Design the rear cover of a small brushless motor in a robot joint; sixteen are needed a year. Take the end face of the motor's housing as datum. The housing is 74 mm across with a 60.06 mm bore, and has three M3 threads on a 66 mm circle. The cover centres a 6803 bearing (17 x 26 x 5 mm), whose front face lies 2 mm inside the housing. The bearing must carry no axial force from the cover, and its outer ring is bonded. A brake 73 mm across sits 5 mm behind the datum and is held by the same long screws. The motor's leads pass 26 mm from the axis, midway between two of the screws, through a 6 mm grommet. The 17 mm shaft is pressed into the bearing's inner ring and turns with it.

The rotor runs true only if the bearing is concentric with the housing, so the spigot and the bearing seat are turned in one chucking from 6061 bar. The spigot is 60.02 mm across, 0.04 mm under the housing's bore, and 2 mm high.

The seat is 26.02 mm, a slip fit for bonding. It is 5.2 mm deep for a 5 mm bearing: the 0.2 mm behind the ring means that closing the motor never pushes on the balls. A 23 mm opening leaves a lip behind the outer ring and clears the shaft.

The flange is 74 mm across and 5 mm thick, flat at the back for the brake. Three 3.4 mm holes pass the screws and one 6 mm hole takes the leads' grommet; they are drilled in a jig after turning.

CAD program (build123d, mm):

```python
"""End shield. The housing's end face, the datum, lies at z = -28, and +z points into the housing."""

import math
from build123d import *

HOUSING_D = 74
HOUSING_END = -28
STATOR_D = 60
BEARING = (17, 26, 5)
REAR_BEARING_Z = -31
SHIELD_END = -33
STACK_SCREWS, LEAD_AT, MOTOR_LEAD_HOLE = 66, (-26, 0), 6
CLEAR = {3: 3.4, 4: 4.5, 5: 5.5, 6: 6.6, 8: 9, 10: 11, 12: 13.5}
UNDER = (Align.CENTER, Align.CENTER, Align.MAX)


def profile(points, z=0, plane=Plane.XY):
    """A closed outline; a corner's third number is its radius."""
    with BuildSketch(plane.offset(z)) as sketch:
        Polygon(*(point[:2] for point in points), align=None)
        for x, y, *radius in points:
            if radius:
                fillet(sketch.vertices().sort_by_distance((x, y, 0))[0], radius[0])
    return sketch.sketch


def ring(diameter, count=4, start=45):
    """Places on a bolt circle."""
    return [polar(diameter / 2, start + 360 * k / count) for k in range(count)]


def polar(radius, angle):
    return radius * math.cos(math.radians(angle)), radius * math.sin(math.radians(angle))


def at(points, z):
    return Locations(*((x, y, z) for x, y in points))


def bore(diameter, depth):
    Cylinder(diameter / 2, depth, align=UNDER, mode=Mode.SUBTRACT)


def turned(points):
    """Adds the solid of revolution of a half section of (diameter, z) points."""
    revolve(profile([(d / 2, z) for d, z in points], plane=Plane.XZ), Axis.Z)


BEARING_SHOULDER = 23
STACK_HOLES = ring(STACK_SCREWS, 3, 0)
BEARING_BORE = BEARING[1] + 0.02
END_FLOAT = 0.2  # room behind the bearing, so that the shield never pushes on it

spigot = REAR_BEARING_Z + BEARING[2]
with BuildPart() as shield:
    turned([(BEARING_SHOULDER, SHIELD_END), (HOUSING_D - 1, SHIELD_END), (HOUSING_D, SHIELD_END + 0.5), (HOUSING_D, HOUSING_END), (STATOR_D + 0.02, HOUSING_END),
            (STATOR_D + 0.02, spigot - 0.5), (STATOR_D - 1, spigot), (BEARING[1] + 0.6, spigot), (BEARING_BORE, spigot - 0.3),
            (BEARING_BORE, REAR_BEARING_Z - END_FLOAT), (BEARING_SHOULDER, REAR_BEARING_Z - END_FLOAT)])
    with at(STACK_HOLES, HOUSING_END):
        bore(CLEAR[3], HOUSING_END - SHIELD_END)
    with at([LEAD_AT], spigot):
        bore(MOTOR_LEAD_HOLE, spigot - SHIELD_END)

result = shield.part
```
